Background: in a lift assist, a carton clamp hangs from a piston rod, and a guide rod beside it stops it from turning. One piece ties clamp, both rods and the air tubes' conduit together.

Positions from the piston rod's axis, x to the right and y to the rear, in mm:
- rod coupling with an M12 stud at (0, 0), from above;
- guide rod's 33 mm socket on top at (-74, 0), drawn down by an M10 screw from below;
- clamp frame, 100 square, underneath, with M8 threads at (±22, ±27);
- bracket on top, with M5 threads at (0, -31.5) and (0, -45.5);
- conduit with a 14 mm bore at (0, -85), whose tubes go on downwards.

The rod pulls with 0.8 kN. A person leaning on the handle sends 102 N m to the guide rod. The piece is lifted with every carton, so mass counts. 150 a year.

A flat plate reaches all five neighbours, and aluminium keeps the lifted mass down. I make it 15 mm thick so that the M12 stud can screw in by more than its own diameter. The plate is 135 x 80 mm, with a tongue 30 mm wide at the front for the conduit.

The worst load is the lean, which twists the plate between the two rods. 102,000 N mm over about 5,300 mm³ is 19 MPa, low for 6061-T6.

The outline is laser cut, and the holes are drilled in a jig, since most need a countersink or a thread. The M8 heads sink into the top. The guide and bracket screws sink into the underside. The plate is anodised.

CAD program (build123d, mm):

```python
"""Foot plate."""

from math import acos, radians, sin, tan
from build123d import *

G14, G38, G18, PIPE_PITCH = 13.16, 16.66, 9.73, 1.337  # ISO 228 pipe threads
GUIDE_X = -74
FOOT_T = 15
FOOT_X = (-100, 35)
FOOT_W = 80
FOOT_SCREWS = [(i * 22, j * 27) for i in (-1, 1) for j in (-1, 1)]
STRIP_T = 1.5
STRIP_Y = -67
GUSSET_SCREW_X = (20, 34)
CONDUIT_BORE = 14
CONDUIT_Y = -85
BASE = (Align.CENTER, Align.CENTER, Align.MIN)
CUT = Mode.SUBTRACT
UP = (0, 0, 1)
DOWN = (0, 0, -1)
PITCH = {3: 0.5, 4: 0.7, 5: 0.8, 6: 1, 8: 1.25, 10: 1.5, 12: 1.75, 14: 2, G18: 0.907, G14: PIPE_PITCH, G38: PIPE_PITCH}
TAP_DRILL = {3: 2.5, 4: 3.3, 5: 4.2, 6: 5, 8: 6.8, 10: 8.5, 12: 10.2, 14: 12, G18: 8.8, G14: 11.8}
POINT = tan(radians(31)) / 2  # a drill's point, in diameters


def on(point, way=UP, x=None):
    """The place at a point whose Z looks along way."""
    return Plane(origin=point, x_dir=x, z_dir=way).location


def peg(point, way, d, length, mode=Mode.ADD):
    with Locations(on(point, way)):
        Cylinder(d / 2, length, align=BASE, mode=mode)


def outline(points, plane=Plane.XY):
    """A polygon as a sketch; a third number rounds that corner."""
    corners = [Vector(p[0], p[1]) for p in points]
    if sum(a.cross(b).Z for a, b in zip(corners, corners[1:] + corners[:1])) < 0:
        return outline(points[::-1], plane)
    arcs = []
    for point, before, here, after in zip(points, corners[-1:] + corners[:-1], corners, corners[1:] + corners[:1]):
        back, ahead, radius = (before - here).normalized(), (after - here).normalized(), point[2] if len(point) > 2 else 0
        half = acos(max(-1, back.dot(ahead))) / 2
        crown = here + (back + ahead).normalized() * (radius / sin(half) - radius) if radius else None
        arcs.append((here + back * (radius / tan(half)), crown, here + ahead * (radius / tan(half))))
    edges = []
    for arc, following in zip(arcs, arcs[1:] + arcs[:1]):
        if arc[1] is not None:
            edges.append(Edge.make_three_point_arc(*arc))
        if (following[0] - arc[2]).length > 1e-6:
            edges.append(Edge.make_line(arc[2], following[0]))
    return Sketch([plane * Face(Wire(edges))])


def plain(at, along, d, depth, **more):
    return dict(at=at, along=along, d=d, depth=depth, **more)


def tapped(at, along, size, length, through=False):
    """A tapped hole; a blind one is drilled three pitches past its thread."""
    pitch = PITCH[size]
    tap_depth = length + through * 2.2 * pitch
    return dict(at=at, along=along, d=TAP_DRILL[size], depth=tap_depth + (1.6 if through else 3) * pitch, tap=size, pitch=pitch, tap_depth=tap_depth)


def drill(holes):
    """Cuts drilled holes with their points, threads, reamed seats and countersinks."""
    for hole in holes:
        r, depth = hole.get("ream", hole["d"]) / 2, hole["depth"]
        mouth = [(r, 0)]
        if "tap" in hole:
            mouth = [(hole["tap"] / 2, 0), (hole["tap"] / 2, hole["tap_depth"]), (r, hole["tap_depth"])]
        if "countersink" in hole:
            mouth = [(hole["countersink"] / 2, 0), (r, hole["countersink"] / 2 - r)]
        section = outline([(0, 0), *mouth, (r, depth), (0, depth + POINT * hole["d"])], Plane.XZ)
        revolve(on(hole["at"], hole["along"]) * section, Axis(hole["at"], hole["along"]), mode=CUT)


def flat(shape, t, cut_holes=(), holes=()):
    """A plate on Z = 0: its sketch, the laser's holes (x, y, d) and the drilled ones."""
    with BuildPart() as plate:
        extrude(shape, t, dir=UP)
        for x, y, d in cut_holes:
            peg((x, y, 0), UP, d, t, CUT)
        drill(holes)
    return plate.part


GUSSET_Y = STRIP_Y + STRIP_T
FOOT_HOLES = ([plain((x, y, FOOT_T), DOWN, 9, FOOT_T + 1, countersink=18) for x, y in FOOT_SCREWS]
              + [tapped((0, 0, FOOT_T), DOWN, 12, FOOT_T, True), plain((GUIDE_X, 0, 0), UP, 11, FOOT_T + 1, countersink=22.5)]
              + [plain((0, GUSSET_Y + x, 0), UP, 5.5, FOOT_T + 1, countersink=11.3) for x in GUSSET_SCREW_X]
              + [plain((0, CONDUIT_Y, FOOT_T), DOWN, CONDUIT_BORE, FOOT_T + 1)])

(left, right), half, tip = FOOT_X, FOOT_W / 2, CONDUIT_Y - 15
shape = outline([(right, half, 3), (left, half, 3), (left, -half, 3), (-15, -half, 8), (-15, tip, 10), (15, tip, 10), (15, -half, 8), (right, -half, 3)])

result = flat(shape, FOOT_T, holes=FOOT_HOLES)
```
